Behind the two cabins of our robot goes a plate that holds the liners and the door electronics. Origin on the floor under the robot's middle; x right, y rear, z up, mm.

It spans from the floor plate (top z = 278, M4 threads at (±90, 221)) to the roof (underside z = 938, holes for M4 at (±90, 221)). Liner bosses end at y = 208, at x = ±88, z = 332, 507, 636 and 891; cargo pushes on them with about 20 N a cabin. Cameras on the liners, 56 × 36 overall, stick out at z = 452 and 836.

It carries a circuit board with holes at x = ±65, z = 345 and 415, and two speakers, M3 at x = ±17 and ±79, z = 730. Motor cables come through at z = 567; others rise through floor and roof within x = ±55. The rear skin's inside is y = 242. It must come off rearward. Quantity 3,000.

Loads are small, so 1.5 mm DC01 steel is enough, laser cut, bent and zinc plated. The plate is 220 wide and 660 high.

At each end two tabs, 40 wide, bend 22 mm to the rear. All four screws are driven downward, the upper two from on top of the roof. Once the liners' eight screws are out too, the plate comes off rearward, and the cabins stay in place. Between the tabs the edge is cut back over 140 mm, so the rising cables pass freely.

Windows of 64 × 44 clear the cameras, which stay on their liners. A 30 mm hole with a grommet passes the motor cables. The sheet is too thin to tap well, so threads are pressed in: nuts for the speakers and the upper tabs, and 8 mm standoffs that keep the circuit board off the metal. The liners' screws go through plain 4.2 holes.

The part in build123d (millimetres):

```python
"""Back plate."""

from build123d import *

SPEAKER_X, SPEAKER_Z = 48, 730
LOWER_CABIN, UPPER_CABIN = (302, 235), (606, 315)  # floor and height
LINER_BOSS_X = 88
LINER_BOSS_IN = 30
CAMERA_DROP = 85
FLOOR_Z = 278
SHEET_T = 1.5
ROOF_Z = 938
BACK_Y, BACK_W = 208, 220
SHAFT_Z = 567
BACK_TAB_X = 90
CABLE_HOLE = 30
DOOR_BOARD, DOOR_BOARD_Z = (140, 80), 380
BOARD_EDGE = 5
STANDOFF_H = 8
UP = (0, 0, 1)
LEFT = (-1, 0, 0)
RIGHT = (1, 0, 0)
AFT = (0, 1, 0)
BOTH = (-1, 1)


def facing(x, y, z, way=UP, row=None):
    """A plane through a point that looks along way; its x is row, else the robot's x, or y on the side faces."""
    return Plane((x, y, z), x_dir=row or (AFT if way[0] else RIGHT), z_dir=way)


def seat(x, y, z, way=UP):
    return facing(x, y, z, way).location


def grid(across, along):
    return [(i * across / 2, j * along / 2) for i in BOTH for j in BOTH]


def liner_seats(cabin):
    floor, height = cabin
    return [seat(s * LINER_BOSS_X, BACK_Y, z, AFT) for s in BOTH for z in (floor + LINER_BOSS_IN, floor + height - LINER_BOSS_IN)]


BACK_TABS = [(s * BACK_TAB_X, BACK_Y + 13) for s in BOTH]
BACK_FACE = BACK_Y + SHEET_T
SPEAKER_PITCH = 62
SPEAKER_SEATS = [seat(s * SPEAKER_X + k * SPEAKER_PITCH / 2, BACK_FACE, SPEAKER_Z, AFT) for s in BOTH for k in BOTH]
DOOR_BOARD_PLACE = Plane((0, BACK_Y + STANDOFF_H, DOOR_BOARD_Z), x_dir=LEFT, z_dir=AFT).location


def board_holes(size):
    return grid(size[0] - 2 * BOARD_EDGE, size[1] - 2 * BOARD_EDGE)


def pad(plane, width, height, depth, radius=0, taper=0):
    with BuildPart() as solid:
        with BuildSketch():
            if 2 * radius >= min(width, height):
                SlotOverall(max(width, height), min(width, height), rotation=90 * (height > width))
            elif radius:
                RectangleRounded(width, height, radius)
            else:
                Rectangle(width, height)
        extrude(amount=depth, taper=taper)
    return plane.location * solid.part


def through(seats, d, reach=6):
    """Cuts holes through a sheet that lies on either side of the seats."""
    with Locations(*seats):
        Cylinder(d / 2, 2 * reach, mode=Mode.SUBTRACT)


def folded(plane, corners, t, width, radius=None):
    """A bent strip, centred on plane: one face follows corners, and the metal lies to their left."""
    radius = radius or t
    points = [Vector(*corner) for corner in corners]
    ways = [(b - a).normalized() for a, b in zip(points, points[1:])]
    lefts = [Vector(-way.Y, way.X) for way in ways]
    others = [p + (a + b) * (t / (1 + a.dot(b))) for p, a, b in zip(points, lefts[:1] + lefts, lefts + lefts[-1:])]
    with BuildPart() as strip:
        with BuildSketch() as section:
            with BuildLine():
                Polyline(*points, *others[::-1], close=True)
            make_face()
            for k, (a, b) in enumerate(zip(ways, ways[1:]), 1):
                inner, outer = (others[k], points[k]) if a.cross(b).Z > 0 else (points[k], others[k])
                fillet(section.vertices().sort_by_distance(inner)[0], radius)
                fillet(section.vertices().sort_by_distance(outer)[0], radius + t)
        extrude(amount=width / 2, both=True)
    return plane.location * strip.part


def on_level(points, z):
    return [seat(x, y, z) for x, y in points]


tip = BACK_Y + 22
with BuildPart() as plate:
    add(folded(Plane.YZ, [(tip, ROOF_Z), (BACK_Y, ROOF_Z), (BACK_Y, FLOOR_Z), (tip, FLOOR_Z)], SHEET_T, BACK_W))
    for z in (FLOOR_Z, ROOF_Z):  # the cables rise between the tabs
        add(pad(facing(0, BACK_Y - 1, z, AFT), 4 * BACK_TAB_X - BACK_W, 20, 30, 4), mode=Mode.SUBTRACT)
    for cabin in (LOWER_CABIN, UPPER_CABIN):
        add(pad(facing(0, BACK_Y - 1, sum(cabin) - CAMERA_DROP, AFT), 64, 44, 4, 5), mode=Mode.SUBTRACT)
        through(liner_seats(cabin), 4.2)
    through([seat(0, BACK_Y, SHAFT_Z, AFT)], CABLE_HOLE)
    through([DOOR_BOARD_PLACE * Pos(x, y) for x, y in board_holes(DOOR_BOARD)] + SPEAKER_SEATS, 4.2, 10)
    through(on_level(BACK_TABS, FLOOR_Z), 5)
    through(on_level(BACK_TABS, ROOF_Z), 5.4)

result = plate.part
```
